- Keeps the spring of a toy pump's relief valve at its set length, and lets the surplus out.
- Measure from the port's face, z = 0, outward positive.
- Port: 9.4 mm bore, 8 mm deep, widening to 9.76 mm at the face. Behind it the ball runs in a 7.3 mm bore. Two opposite windows, 2.8 mm wide, run from 5.75 to 7.9 mm deep.
- Spring: 5 mm outside, 4 mm inside, 8 mm long with its outer end at z = 0; it pushes with 5.7 N, and 6.5 N when the valve is open.
- Ball: 6 mm, centred at z = -10.24 when shut; it must stop after 1.2 mm.
- Must come out for rinsing and go back without changing the setting.
- Water and air pass through. 30,000 a year.

The setting depends on the spring's length, so a screw that a child could turn is ruled out. The plug snaps in, and its flange and catches fix the length with 0.05 mm of play at the windows.

Slits cut two arms, 2.6 mm wide, out of the 8 mm plug. Each has a 0.5 mm catch with a square face 5.8 mm below the flange. The catch is flat and 2.2 mm wide, so its corners clear the round port only when the arm bends by 0.58 mm. Bending an arm about 1.15 mm thick so far over 6 mm strains it by 1.5 x 1.15 x 0.58 / 36 = 2.8%. ABS takes about 2.5% once and 1.5% time after time, so the plug must be moulded in acetal, which takes about 6% and 3.6%. Pressed in through the windows, the catches let go.

Two ribs inside centre the spring one way, with 0.2 mm of room on each side; toward the arms it has about 1 mm, and only the ball keeps its inner end in the middle. The ribs also stop the ball, after 1.2 mm. Their draft sets the tips back by 0.07 mm, so they are 7.88 mm long; at 7.73 mm, which would do without draft, they would stop it after 1.35 mm, 0.15 mm late. They stand away from the arms, which stay free to bend. The vent is 2.5 mm, so a centred spring rests on a full floor round it. Slid right over to an arm, the spring overhangs the vent by about 0.2 mm of its 0.5 mm wire, on that one side only, and the rest of the coil still keeps it level.

It is injection moulded along its axis. Notches in the flange let the mould's blades reach the backs of the catches.

The model, in CadQuery:

```python
"""Relief plug. Two arms snap into the port's windows, and hold the spring at its length; pressed in, they let the valve be rinsed."""

from math import radians, sqrt, tan
import cadquery as cq

LEAD_IN = 0.4
DRAFT, ROUND_DRAFT = 0.5, 1.3  # on flat walls; on round ones and in sockets
CEMENT = 0.16  # the plug's play in the port, on the diameter; this plug is not cemented
GUIDE_D = 7.3
SOCKET_D = 9.4
CATCH = 0.5
SLIT_W = 1.2
BALL_D = 6
PLUG_L = 8
VALVE_LIFT = 1.2
VALVE_RIB_R, VALVE_RIB_T, VENT_D = 2.7, 1, 2.5
RELIEF_SPRING = dict(wire=0.5, outer=5, active_coils=9, free_length=16.5, fitted_length=8)
PLUG_ARM_W, PLUG_CATCH_Z = 2.6, (5.8, 7.6)
FLANGE_D = 11.6
FLANGE_T = 1.5
TAPER = tan(radians(ROUND_DRAFT))


def valve_ribs(z, length, start=90, count=3):
    """Ribs that centre a valve's spring and stop its ball."""
    rib_w = GUIDE_D / 2 - VALVE_RIB_R + 0.3
    return (
        cq.Workplane("XY", origin=(0, 0, z))
        .polarArray(VALVE_RIB_R + rib_w / 2, start, 360, count)
        .rect(rib_w, VALVE_RIB_T)
        .extrude(-length, taper=DRAFT)
    )


def floor_to_ball(sizes):
    """From the far end of a valve's spring to the centre of the ball that lies in it."""
    return sizes["fitted_length"] + sqrt((BALL_D / 2) ** 2 - (sizes["outer"] / 2 - sizes["wire"]) ** 2)


def rib_length(sizes):
    tip_r = VALVE_RIB_R + PLUG_L * tan(radians(DRAFT))  # draft sets the tips back; the ribs are nearly as long as the plug
    return floor_to_ball(sizes) - VALVE_LIFT - sqrt((BALL_D / 2) ** 2 - tip_r**2)


PLUG_R = (SOCKET_D - CEMENT) / 2


def plug(length):
    """Corners of a tapered plug below z = 0, from its well's mouth round to the flange."""
    return [(GUIDE_D / 2, -length), (PLUG_R - 0.2, -length), (PLUG_R + 0.2 * TAPER, 0.2 - length), (PLUG_R + length * TAPER, 0)]


def catches(r, span, wide):
    """Two catches on X that stand out from the radius r; span: how far below z = 0 their square face and their ramp's foot lie."""
    face, foot = span
    catch = (
        cq.Workplane("XZ")
        .polyline([(r - 0.6, -face), (r + CATCH, -face), (r + CATCH, -face - LEAD_IN), (r - 0.2, -foot), (r - 0.6, -foot)])
        .close()
        .extrude(wide / 2, both=True)
    )
    return catch.mirror("YZ", union=True)


body = (
    cq.Workplane("XZ")
    .polyline(
        plug(PLUG_L)
        + [
            (FLANGE_D / 2, 0),
            (FLANGE_D / 2, FLANGE_T),
            (VENT_D / 2, FLANGE_T),
            (VENT_D / 2, 0),
            (GUIDE_D / 2 - PLUG_L * TAPER, 0),
        ]
    )
    .close()
    .revolve(360, (0, 0), (0, 1))
)
slits = (
    cq.Workplane("XY", origin=(0, 0, -PLUG_L))
    .pushPoints([(0, -(PLUG_ARM_W + SLIT_W) / 2), (0, (PLUG_ARM_W + SLIT_W) / 2)])
    .rect(2 * FLANGE_D, SLIT_W)
    .extrude(PLUG_L, taper=DRAFT)
)
relief_x = PLUG_R + FLANGE_D / 2 - 0.1
reliefs = (
    cq.Workplane("XY", origin=(0, 0, FLANGE_T))
    .pushPoints([(-relief_x, 0), (relief_x, 0)])
    .rect(FLANGE_D, PLUG_ARM_W + SLIT_W)
    .extrude(-FLANGE_T - PLUG_CATCH_Z[0], taper=DRAFT)
)

result = (
    body.cut(slits)
    .cut(reliefs)
    .union(catches(SOCKET_D / 2, PLUG_CATCH_Z, PLUG_ARM_W - 0.4))
    .union(valve_ribs(0, rib_length(RELIEF_SPRING), count=2))
)
```
